A toy drone's forward camera needs a surround that fills the nose opening, hides the camera's holder and looks like part of the lens. Measured forward from the front shoulder of the lens barrel, the barrel is 7 mm across and runs 3.6 back to a wider holder, while the lens is 5.8 across and stands 1.1 ahead; a nose ring round it has an oval seat of 16.8 x 15.5, closed at 1.0 ahead by a lip with an opening of 16.0 x 14.7. The surround must stay on the barrel while the camera is handled and lowered into the nose, it sees only light knocks and fingers in dry air, and 200,000 are needed a year.

To look like part of the lens and bear knocks, the face is black polycarbonate, moulded against a polished cavity.

The plate is an oval of 16.6 x 15.3, 1.0 thick. It has 0.1 of room all round in the ring's seat, and its edge hides 0.3 behind the lip. Its front lies against the lip.

A collar behind the plate grips the barrel. Its bore is 6.95, so 0.05 tight, over a length of 1.2 ahead of a 0.3 funnel at the mouth. An ordinary moulding tolerance of ±0.05 could use up that whole grip, and the barrel may be as far out: a 7.00 bore on a 6.95 barrel is 0.05 loose, and the surround drops off. As drawn it may thus fail to stay on. The bore must become 7.15, with three slim crush ribs along it whose crests lie on a circle of 6.85 and slant back at the funnel. With ±0.05 on bore, crests and barrel, the ribs are 0.05 to 0.25 tight and the bore between them stays clear. The collar, 1.5 long in all, leaves 2.1 free before the holder. The window is 6.0 wide, which clears the lens by 0.1 and leaves a 0.5 shoulder that stops on the barrel. The window's front edge has a 0.3 chamfer.

The gate sits on the collar's end, where its mark touches nothing.

CAD program (CadQuery, mm):

```python
"""Camera face. z points forward from its back; the collar there is pressed on the lens barrel."""

import math
import cadquery as cq

WALL = 1.0
LEAD_IN = 0.3
RIB_DRAFT = 0.7  # degrees, of the collar's outside
RING_SEAT = (8.4, 7.75)
FACE_T, FACE_COLLAR_L, FACE_GRIP = 1.0, 1.5, 0.05
LENS_D = 5.8
BARREL_D = 7


def slope(degrees):
    return math.tan(math.radians(degrees))


collar_r = BARREL_D / 2 + 0.1 + WALL
bore_r = (BARREL_D - FACE_GRIP) / 2

collar = (
    cq.Workplane("XZ")
    .polyline([
        (bore_r, 0),
        (bore_r, -FACE_COLLAR_L + LEAD_IN),
        (bore_r + LEAD_IN, -FACE_COLLAR_L),
        (collar_r, -FACE_COLLAR_L),
        (collar_r + slope(RIB_DRAFT) * FACE_COLLAR_L, 0),
    ])
    .close()
    .revolve(360, (0, 0, 0), (0, 1, 0))
)

face = (
    cq.Workplane("XY")
    .ellipse(RING_SEAT[0] - 0.1, RING_SEAT[1] - 0.1)
    .circle((LENS_D + 0.2) / 2)
    .extrude(FACE_T)
    .faces(">Z")
    .edges("%CIRCLE")
    .chamfer(0.3)
    .union(collar)
)

result = face
```
